- Steps speed down between two gears in a robot vacuum's wheel drive, 35 teeth in and 12 out.
- It turns on a fixed steel pin, 2 mm across. Datum: the pin's axis, and the lower boss face as z = 0. The upper boss face is at z = 14.6.
- Driven by a nylon pinion: 13 teeth, module 0.8, shift +0.3, 19.2 mm away, z = 0.2 to 6.4.
- Drives a nylon gear: 30 teeth, module 0.9, shift -0.3, 18.9 mm away, z = 6.2 to 14.2. Its teeth taper 0.5° and are thickest at the top.
- All teeth 20°. Nylon swells in damp air, and the meshes must not bind.
- 64 mN·m at 198 rpm, 0.37 N·m for half a second in a jam.
- Greased. Yearly need: 200,000.

Both mates are nylon, so this gear is acetal: the pair is unlike, and acetal hardly swells. Wheel and pinion are one moulding, which carries the torque without a joint.

The wheel is 4.8 mm wide. In a jam its teeth carry 0.37 / 0.014 = 26 N, and the pinion's 0.37 / 0.0054 = 69 N. With form factors near 0.25 the roots see about 27 and 38 MPa, and acetal yields near 65.

The pinion's long teeth taper 0.5° toward the top, opposite to the mating gear, so they leave the mould easily and still bear over the whole face. They are also 0.05 mm thinner, to leave room for swollen nylon. Roots 1.4 modules deep clear the mating tips.

The web is 2 mm thick, and five blind holes core out the thick middle against sink. The gate lies in a well 0.5 mm deep, so its stub can't rub. The bore is 2.1 mm, and the length of 14.2 mm leaves 0.4 mm of end play.

The model, in CadQuery:

```python
"""Third gear. z = 0 is the wheel's flat face, which floats 0 to 0.4 mm above the lower boss face."""

import math
import cadquery as cq

SHORT_DRAFT = 2
LEAD_IN = 0.3
ROOT_R = 0.6
STAGES = [(0.5, 12, 42), (0.7, 13, 32), (0.8, 13, 35), (0.9, 12, 30)]
PRESSURE_ANGLE = 20
SHIFT = 0.3  # plus on the pinions, minus on the wheels
THINNING = 0.09  # modules off each tooth, for backlash
SWELL_THINNING = 0.06  # modules more off the moulded pinions: each of their meshes has a nylon gear, which swells in room air
CLUSTER_DEDENDUM = 1.4  # modules; the round roots of the cluster gears lie deeper, to clear the corners of the mating tips
TOOTH_DRAFT = 0.5  # on the long teeth of the last stage, in place of THINNING: pinion and wheel taper opposite ways and bear over the whole face
GEAR_Z = [(9.9, 18.3), (4.1, 14), (4.3, 18.5)]  # underside and top of each cluster gear, from a zero 4.1 below this gear's lower boss face; wheels that overlap lie 1.2 or more apart
GEAR_FACE = [3, 3.5, 4.8]
GEAR_RIM = 2.7  # modules under the roots
GEAR_WEB = 2
GEAR_BORE = 2.1
GEAR_NOSE_H = 0.2
GATE_WELL_D = 2.6
GATE_WELL_H = 0.5
GEAR_GATE_R = 3.7
GEAR_CORES, GEAR_CORE_D, GEAR_CORE_FLOOR = 6, 2.4, 1.5  # a ring of blind holes under the pinion, one of whose places the gate takes
PIN_BOSS_D = 4.2


def polar(length, angle):
    return length * math.cos(math.radians(angle)), length * math.sin(math.radians(angle))


def lean(height, angle):
    return height * math.tan(math.radians(angle))


def root_radius(module, teeth, shift):
    return module * (teeth / 2 - CLUSTER_DEDENDUM + shift)


def tip_radius(module, teeth, shift):
    return module * (teeth / 2 + 1 + shift)


def flank(module, teeth, shift, thinning):
    """Radius and half angle of a tooth at three places on its involute, from root to tip."""
    alpha = math.radians(PRESSURE_ANGLE)
    base = module * teeth / 2 * math.cos(alpha)
    root, tip = root_radius(module, teeth, shift), tip_radius(module, teeth, shift)
    start = max(base, root + 0.3 * module)

    def half_angle(r):
        phi = math.acos(min(base / r, 1))
        return math.degrees((math.pi / 2 + 2 * shift * math.tan(alpha) - thinning) / teeth + math.tan(alpha) - alpha - math.tan(phi) + phi)

    return [(r, half_angle(r)) for r in (start, (start + tip) / 2, tip)]


def toothing(module, teeth, shift, thinning):
    """Involute spur teeth with round roots; one tooth lies on +x."""
    places = flank(module, teeth, shift, thinning)
    root = root_radius(module, teeth, shift)
    start, start_angle = places[0]
    pitch = 360 / teeth
    outline = cq.Workplane("XY").moveTo(*polar(start, -start_angle))
    for k in range(teeth):
        rising = [polar(r, k * pitch - a) for r, a in places]
        falling = [polar(r, k * pitch + a) for r, a in places[::-1]]
        outline = (
            outline.threePointArc(rising[1], rising[2])
            .lineTo(*falling[0])
            .threePointArc(falling[1], falling[2])
            .threePointArc(polar(root, (k + 0.5) * pitch), polar(start, (k + 1) * pitch - start_angle))
        )
    return outline.close()


def pillar(d, start, end, angle):
    """A boss or core pin on the z axis, d across at height start, that narrows toward end."""
    length = abs(end - start)
    way = 1 if end > start else -1
    return cq.Solid.makeCone(d / 2, d / 2 - lean(length, angle), length, cq.Vector(0, 0, start), cq.Vector(0, 0, way))


def drafted_toothing(module, teeth, shift, thinning, start, end, angle):
    """Spur teeth that have their full size at height start and narrow toward end."""
    places = flank(module, teeth, shift, thinning)
    root = root_radius(module, teeth, shift)
    pitch = 360 / teeth

    # one tooth on +x: a block with a leaning tip, between two conical flanks
    side = cq.Edge.makeThreePointArc(*[cq.Vector(*polar(r, a)) for r, a in places])
    center = side.arcCenter()
    cone = pillar(2 * side.radius(), start, end, angle)
    tip = polar(*places[-1])[0]
    tooth = (
        cq.Workplane("XZ")
        .polyline([(0.9 * root, start), (tip, start), (tip - lean(end - start, angle), end), (0.9 * root, end)])
        .close()
        .extrude(2 * module, both=True)
        .intersect(cq.Workplane(obj=cone.translate(cq.Vector(center.x, center.y, 0))))
        .intersect(cq.Workplane(obj=cone.translate(cq.Vector(center.x, -center.y, 0))))
    )

    # one round root, as a cone that widens toward end
    r, a = places[0]
    gap = pitch / 2 - a
    bottom = cq.Edge.makeThreePointArc(cq.Vector(*polar(r, -gap)), cq.Vector(root, 0), cq.Vector(*polar(r, gap)))
    middle = bottom.arcCenter().x
    space = cq.Workplane(obj=pillar(2 * bottom.radius(), start, end, -angle)).translate((middle, 0, 0))

    body = cq.Workplane("XY", origin=(0, 0, start)).circle(middle).extrude(end - start)
    for k in range(teeth):
        body = body.union(tooth.rotate((0, 0, 0), (0, 0, 1), k * pitch))
    for k in range(teeth):
        body = body.cut(space.rotate((0, 0, 0), (0, 0, 1), (k + 0.5) * pitch))
    return body


def lead_in(d, z, way, size=LEAD_IN):
    """The chamfer at the mouth of a hole of diameter d at height z; the hole runs on toward way."""
    return cq.Workplane(obj=pillar(d + 2 * size, z, z + way * 1.5 * size, 45))


def gate_well(radius):
    """The hollow in a gear's flat face that its pin gate lies in."""
    return cq.Workplane(obj=pillar(GATE_WELL_D, 0, GATE_WELL_H, 30)).translate((radius, 0, 0))


k = 2

(module, _, teeth), (next_module, next_teeth, _) = STAGES[k : k + 2]
height = GEAR_Z[k][1] - GEAR_Z[k][0]

wheel = toothing(module, teeth, -SHIFT, THINNING).extrude(GEAR_FACE[k])
web_hollow = (
    cq.Workplane("XY", origin=(0, 0, GEAR_WEB))
    .circle(root_radius(module, teeth, -SHIFT) - GEAR_RIM * module)
    .circle(tip_radius(next_module, next_teeth, SHIFT) + 0.3)
    .extrude(GEAR_FACE[k] - GEAR_WEB)
    .faces("<Z")
    .edges()
    .fillet(ROOT_R * 0.8)
)
pinion = drafted_toothing(next_module, next_teeth, SHIFT, SWELL_THINNING, GEAR_FACE[k], height - GEAR_NOSE_H, TOOTH_DRAFT)

gear = (
    wheel.cut(web_hollow)
    .union(pinion)
    .union(cq.Workplane("XY").circle(PIN_BOSS_D / 2).extrude(height))
    .cut(cq.Workplane("XY").circle(GEAR_BORE / 2).extrude(height))
    .cut(lead_in(GEAR_BORE, 0, 1))
    .cut(lead_in(GEAR_BORE, height, -1))
    .cut(gate_well(GEAR_GATE_R))
)
core = cq.Workplane(obj=pillar(GEAR_CORE_D, 0, GEAR_FACE[k] - GEAR_CORE_FLOOR, SHORT_DRAFT))
for n in range(1, GEAR_CORES):
    x, y = polar(GEAR_GATE_R, n * 360 / GEAR_CORES)
    gear = gear.cut(core.translate((x, y, 0)))

result = gear
```
